Fixed half of the height adjustment on a welding carriage. It hangs on the end of an arm and guides a nut that carries the torch. Datum: the arm's end face, y forward; z up from the nut's lower end at the bottom of its travel.

- Arm: four M4 threads at x ±10.5, two in the arm at z 71 and two at z 82 in the bracket on top of it, whose end is flush with the arm's.
- Guide rail 12 × 8 × 100 mm, upright, centred at x 0, z 48.5, with M3 screws at ±12.5 and ±37.5. Its block is 27 mm wide, 45.4 mm long and 13 mm high over the rail's seat, and centred on the nut's height.
- Nut on the block: 32 wide, 18 thick, 42 high, travel 55 mm. It stops against bush flanges, 2 mm high, in a plate at each end.
- End plates: M3 screws at x ±22, y 14 and 26.
- Load: 5 kg, giving about 5 N m forward and 5 N m sideways.
- Spatter falls from outside. 300 a year.

A channel guides, stiffens and shields the sides and back at once, so the rail and nut run inside one, open toward the torch. Through that open front spatter can still land on the rail above and below the nut, so it must be brushed off before the nut is moved. Travel, nut and two flanges give its length: 55 + 42 + 4 = 101 mm. The block reaches 1.7 mm past the nut at each end, so it stops 0.3 mm short of the plates.

It is 34 mm wide inside, 1 mm clear of the nut on each side. The walls are 10 mm thick, so the end plates' M3 threads at x ±22 lie in their middle. The back is 6 mm, threaded right through for the rail. The four M4 screws to the arm are countersunk there, since their heads must lie flush beneath the passing block. The walls stop at 31 mm, and the nut's front stands 6 mm proud for whatever it carries.

A year's need is only 30 m of profile, too little for an extrusion die, so it is milled from 6061 bar and anodised.

CAD program (CadQuery, mm):

```python
"""Slide body. Its back lies on y = 0. The datum for height, the nut's lower end at the bottom of its travel, is z = 37 here."""

import cadquery as cq

PITCH = {3: 0.5, 4: 0.7, 5: 0.8, 6: 1, 8: 1.25, 10: 2, 20: 1}  # ISO 261 coarse, and M20 x 1; 10 is the lead screws' Tr10 x 2, with vee flanks
TAP_DRILL = {3: 2.5, 4: 3.3, 5: 4.2, 6: 5, 8: 6.8, 10: 8, 20: 19}
CLEAR = {3: 3.4, 4: 4.5, 5: 5.5, 6: 6.6, 8: 9}  # ISO 273 medium
SUNK_HEAD = 2.24  # ISO 10642 head over thread diameter
GUIDE_H = 13
GUIDE_PITCH = 25
BOTTOM = 77
BASE_T = 12
DECK = BOTTOM + BASE_T
ARM_Z = (90.5, 114)
ARM_CEILING = DECK + GUIDE_H
BRACKET_T = 10
JOINT_X = (-10.5, 10.5)  # screws from the height slide into arm and bracket
JOINT_Z = ((ARM_CEILING + ARM_Z[1]) / 2, ARM_Z[1] + BRACKET_T / 2)
COLUMN_W, COLUMN_D, COLUMN_BACK, COLUMN_WALL, COLUMN_Z = 54, 31, 6, 10, (35, 136)
END_SCREWS = [(x, y) for x in (-22, 22) for y in (14, 26)]
HEIGHT_RAIL_L = 100


def row_of(length):
    """Screw holes of a ball guide's rail, from its middle."""
    count = int((length - 10) // GUIDE_PITCH) + 1
    return [(k - (count - 1) / 2) * GUIDE_PITCH for k in range(count)]


HEIGHT_RAIL_Z = sum(COLUMN_Z) / 2
COLUMN_H = COLUMN_Z[1] - COLUMN_Z[0]

channel = cq.Workplane("XY", origin=(0, COLUMN_BACK, COLUMN_Z[0])).box(
    COLUMN_W - 2 * COLUMN_WALL, COLUMN_D - COLUMN_BACK, COLUMN_H, centered=(True, False, False)
)

body = (
    cq.Workplane("XY", origin=(0, 0, COLUMN_Z[0]))
    .box(COLUMN_W, COLUMN_D, COLUMN_H, centered=(True, False, False))
    .cut(channel)
    .copyWorkplane(cq.Workplane("XZ"))
    .pushPoints([(0, HEIGHT_RAIL_Z + z) for z in row_of(HEIGHT_RAIL_L)])
    .hole(3, COLUMN_BACK)
    .copyWorkplane(cq.Workplane("ZX", origin=(0, COLUMN_BACK, 0)))
    .pushPoints([(z, x) for x in JOINT_X for z in JOINT_Z])
    .cskHole(CLEAR[4], SUNK_HEAD * 4, 90)
)

for z, inward in zip(COLUMN_Z, (1, -1)):
    for d, depth in ((3, 9), (TAP_DRILL[3], 9 + 3 * PITCH[3])):
        body = (
            body.copyWorkplane(cq.Workplane("XY", origin=(0, 0, z)))
            .pushPoints(END_SCREWS)
            .circle(d / 2)
            .cutBlind(inward * depth)
        )

result = body
```
